- Drives the slotted lever that raises a toy robot's arms.
- Measured along the pin from the crank's inner face:
  - 0 to 2.7: acetal crank, with a through hole of 1.94 mm
  - 2.9 to 6.2: acetal lever, with a slot 2.15 mm wide
  - from 6.4: another moving part, not to be touched
- The pin slides and turns in the slot with every stroke, greased.
- A clutch limits the lever to 0.11 N m; the pin comes as near as 6 mm to the lever's axis.
- The pin is fitted from the end.
- 50,000 a year.

The clutch sets the load: 0.11 N m at 6 mm is 18 N. It acts in the middle of the slot, about 1.75 mm beyond the crank's face, so the bending stress in a 2 mm pin is 32 / 0.785 = 41 MPa. Soft steel carries that easily, where a plastic peg moulded on the crank would be marginal and would wear.

At 2.0 mm the pin is a press fit of 0.06 in the crank and has 0.15 mm play in the slot. It is 6 mm long, so it crosses nearly the whole lever and stays 0.4 clear of the part beyond.

It has no head, because there is no room for one. Both ends are pointed, so it starts easily, and the end in the crank is knurled to hold. Cut from wire on a header, it wastes almost nothing.

The model, in FreeCAD:

```python
"""Crank pin. The knurl at its crank end, z = 0, is not modelled."""

import FreeCAD as App
import Part
from FreeCAD import Vector

LEAD_IN = 0.3
PIN = 2
CRANK_PIN_L = 6


def pointed(diameter, length):
    """The half section of a length of wire with a lead-in at each end."""
    r = diameter / 2
    return [(0, 0), (r - 0.2, 0), (r, LEAD_IN), (r, length - LEAD_IN), (r - 0.2, length), (0, length)]


CRANK_PIN = pointed(PIN, CRANK_PIN_L)
points = [Vector(x, 0, z) for x, z in CRANK_PIN]

section = Part.Face(Part.makePolygon(points + points[:1]))
result = section.revolve(Vector(0, 0, 0), Vector(0, 0, 1), 360)
Part.show(result)
```
